The screw that holds a toy drone's propeller needs a smooth cover that owners can take off without tools. It turns with the propeller, at up to 7,200 rpm, and must stay on.

Heights count from the hub's flat top, which is 10.8 mm across; the cap should not stand out past it.

- Round seat on the hub: 7.8 mm across, 1.6 mm high.
- Two opposite barbs on the seat, each 3.6 mm wide and 0.15 mm proud. Their undersides start at 0.45 mm and slope outward at 30 degrees to the axis.
- Below each barb the hub's edge has a notch 3.8 mm wide and 0.8 mm deep.
- Lug and screw to be covered: up to 3.7 mm from the axis as far as 3.6 mm high, narrowing to 3.0 mm at the top, 4.6 mm high.
- Used outdoors, removed and refitted many times.
- 400,000 a year.

A cap that snaps on and off again and again wants a tough, springy plastic, so this is a polypropylene moulding. Its wall is 1 mm.

An inner bead, 7.8 mm across, fits the seat and lies just under the barbs. Above it the bore opens to 8.4 mm, which clears the barbs' 8.1 mm. The bead has a ramp on both sides: the lower one spreads the cap as it is pushed on, and the upper one, at the barbs' own 30 degrees, lets it ride off again. Only two barbs hold it, so a pinch at right angles to them should make the rim oval and free it, and a fingernail in a notch should do the same. On a fully round seat the rim cannot go oval: to pass the barbs' 0.15 mm over their whole width it must come in by about 0.25 mm on each side at right angles to them, and there the bead already touches the seat. The cap has to stretch instead, which takes several times the force. So the propeller's designer is asked to cut the hub's seat back by 0.4 mm all the way up, to 7.0 mm across, in the two quarters between the barbs; the two quarters with the barbs still centre the cap. The pinch and the fingernail both depend on this cut, so it must be settled before the cap is made. The cap needs no change for it: its bead stays round, and so fits at any angle.

The outside is 10.5 mm at the rim, within the hub, and ends in a hemisphere 7.4 mm up. The round inside clears the lug. The bead is shallow enough to be stripped off a plain core, so the mould needs no slides.

The part in FreeCAD (millimetres):

```python
"""Hub cap. Its bead snaps under the hub's two barbs with 12 to 20 N, and comes off by a pinch or a fingernail, once the hub's seat is cut back between them"""

import math
import FreeCAD as App
import Part
from FreeCAD import Vector

HUB_TOP = 33.6
CAP_D, CAP_TOP = 10.4, 41
CAP_SEAT_D = 7.8
CAP_BORE = 8.4
CAP_RAMP = 30


def lean(height, degrees=1):
    return abs(height) * math.tan(math.radians(degrees))


def dome(radius, z):
    """A quarter circle about (0, 0, z), from the axis out to the radius"""
    middle = radius * math.sqrt(0.5)
    return Part.Arc(Vector(0, 0, z + radius), Vector(middle, 0, z + middle), Vector(radius, 0, z)).toShape()


height, r, bead, bore = CAP_TOP - HUB_TOP, CAP_D / 2, CAP_SEAT_D / 2, CAP_BORE / 2
top = Part.makeLine(Vector(0, 0, height), Vector(0, 0, height - 1.1))
inside = dome(bore, height - 1.1 - bore)
side = Part.makePolygon([
    Vector(bore, 0, height - 1.1 - bore),
    Vector(bore, 0, 0.45 + lean(bore - bead, 90 - CAP_RAMP)),
    Vector(bead, 0, 0.45),
    Vector(bead, 0, 0.3),
    Vector(bead + lean(0.3, CAP_RAMP), 0, 0),
    Vector(r + 0.05, 0, 0),
    Vector(r, 0, height - r),
])
outside = dome(r, height - r)
profile = Part.Face(Part.Wire([top, inside] + side.Edges + [outside]))
cap = profile.revolve(Vector(0, 0, 0), Vector(0, 0, 1), 360)

result = cap
Part.show(result)
```
